- Carries 194 W from 18 power transistors and diodes in a sealed housing to the air outside it.
- Datum: centre of a 202 x 86 cut-out in the housing's 2 mm back panel, on its outer face; y up; mm.
- Eight M4 x 10 screws come through the panel at x ±52.5 and ±96, y ±48.
- Sealing ring: foam 3 thick and 3.5 wide, on a line 217 x 112 with corner radius 8, squeezed to 2. Panel and part touch metal to metal.
- The devices lie on two ceramic strips, 196 x 36 x 2 with corner radius 2, centred at y ±22. The strips' tops stand 1 mm inside the datum face.
- Nine posts with M3 studs 6 long stand at y 0, x −84 to 84, 21 apart.
- Air: at least 92 m³/h upward, up to 50 °C.
- Room: x −116 to 115, y ±62, 101 deep.
- At most 45 K above the incoming air. 30,000 a year.

Air moves straight up, so straight fins suit it and 6063 can be extruded, then sawn to 123 mm. Twenty fins 86 long, tapering from 3.4 to 2.3, fill the 228 width. Their area is 20 × 2 × 0.086 × 0.123 = 0.42 m². At 15 W/m²K that gives 194/(15 × 0.42) = 31 K, plus about 7 K by which the air itself warms. Flow and temperature still have to be tested.

The base is 14 thick, to spread heat and take blind threads. The M4 holes end about 12.3 deep, so no screw opens a leak into the air duct.

One milling set-up cuts everything on the face:
- two pockets 1 deep, which locate the 2 mm strips and leave them 1 mm proud;
- a groove 2 deep and 5 wide, which sets the foam's squeeze and gives it room to spread;
- eight M4 and nine M3 threads.

The model, in CadQuery:

```python
"""Heat sink. The milled face is z = 0, and the fins run along y."""

import cadquery as cq


def row(count, pitch, middle=0):
    return [middle + pitch * (k - (count - 1) / 2) for k in range(count)]


def grid(xs, ys=(0,)):
    return [(x, y) for x in xs for y in ys]


FOAM_GAP = 2
SINK = (228, 123, 100)
SINK_BASE, FINS, FIN_ROOT, FIN_TIP = 14, 20, 3.4, 2.3
SINK_GROOVE = (217, 112, 8)
GROOVE_W = 5
LEG_PITCH = 21  # leaves 7.5 between the transistors' metal backs
SINK_SCREWS = grid(sorted(row(2, 192) + row(2, 5 * LEG_PITCH)), row(2, 96))
HOLDERS_X = row(9, LEG_PITCH)  # the nine posts
TO247 = (15.9, 21, 5)
TO247_IN = 10
PAD_MARGIN = 6
PAD_POCKET = 1
PAD = (2 * (HOLDERS_X[-1] + PAD_MARGIN) + round(TO247[0]), 36)
PAD_SEAT, PAD_SEATS = (PAD[0] + 0.4, PAD[1] + 0.4, 2.2), grid((0,), row(2, 2 * (TO247_IN - PAD_MARGIN) + PAD[1]))
SINK_THREADS = [(SINK_SCREWS, (4, 0.7, 9.2)), (grid(HOLDERS_X), (3, 0.5, 9))]  # places; diameter, pitch, depth


def rounded(w, h, r, depth, places=((0, 0),)):
    """Rounded blocks from z = 0 downward."""
    return cq.Workplane("XY").pushPoints(places).rect(w, h).extrude(-depth).edges("|Z").fillet(r)


def frame(w, h, r, width, depth):
    """A strip of that width along a rounded rectangle."""
    outer = rounded(w + width, h + width, r + width / 2, depth)
    return outer.cut(rounded(w - width, h - width, r - width / 2, depth))


def turned(*points):
    """A body of revolution about z through points (r, z)."""
    return cq.Workplane("XZ").polyline(points).close().revolve(360, (0, 0, 0), (0, 1, 0))


def sink_profile():
    w, _, depth = SINK
    points = [(-w / 2, 0), (-w / 2, -SINK_BASE)]
    for x in row(FINS, (w - FIN_ROOT - 4) / (FINS - 1)):
        points += [
            (x - FIN_ROOT / 2, -SINK_BASE),
            (x - FIN_TIP / 2, -depth),
            (x + FIN_TIP / 2, -depth),
            (x + FIN_ROOT / 2, -SINK_BASE),
        ]
    return points + [(w / 2, -SINK_BASE), (w / 2, 0)]


def tapped_hole(d, pitch, depth):
    """A blind thread from z = 0 downward, drilled three pitches deeper."""
    r, floor = (d - pitch) / 2, -depth - 3 * pitch
    return turned((0, 0), (d / 2, 0), (d / 2, -depth), (r, -depth), (r, floor), (0, floor - 0.6 * r))


fin_roots = cq.selectors.BoxSelector(
    (-SINK[0] / 2 + 1, -1, -SINK_BASE - 1), (SINK[0] / 2 - 1, 1, -SINK_BASE + 1)
)

result = (
    cq.Workplane("XZ")
    .polyline(sink_profile())
    .close()
    .extrude(SINK[1] / 2, both=True)
    .edges("|Y")
    .edges(fin_roots)
    .fillet(1.2)
    .edges("|Y")
    .edges("<Z")
    .fillet(0.6)
    .cut(frame(*SINK_GROOVE, GROOVE_W, FOAM_GAP))
    .cut(rounded(*PAD_SEAT, PAD_POCKET, PAD_SEATS))
)

for places, size in SINK_THREADS:
    hole = tapped_hole(*size).val()
    result = result.cut(cq.Workplane("XY").pushPoints(places).eachpoint(lambda loc: hole.moved(loc), True))
```
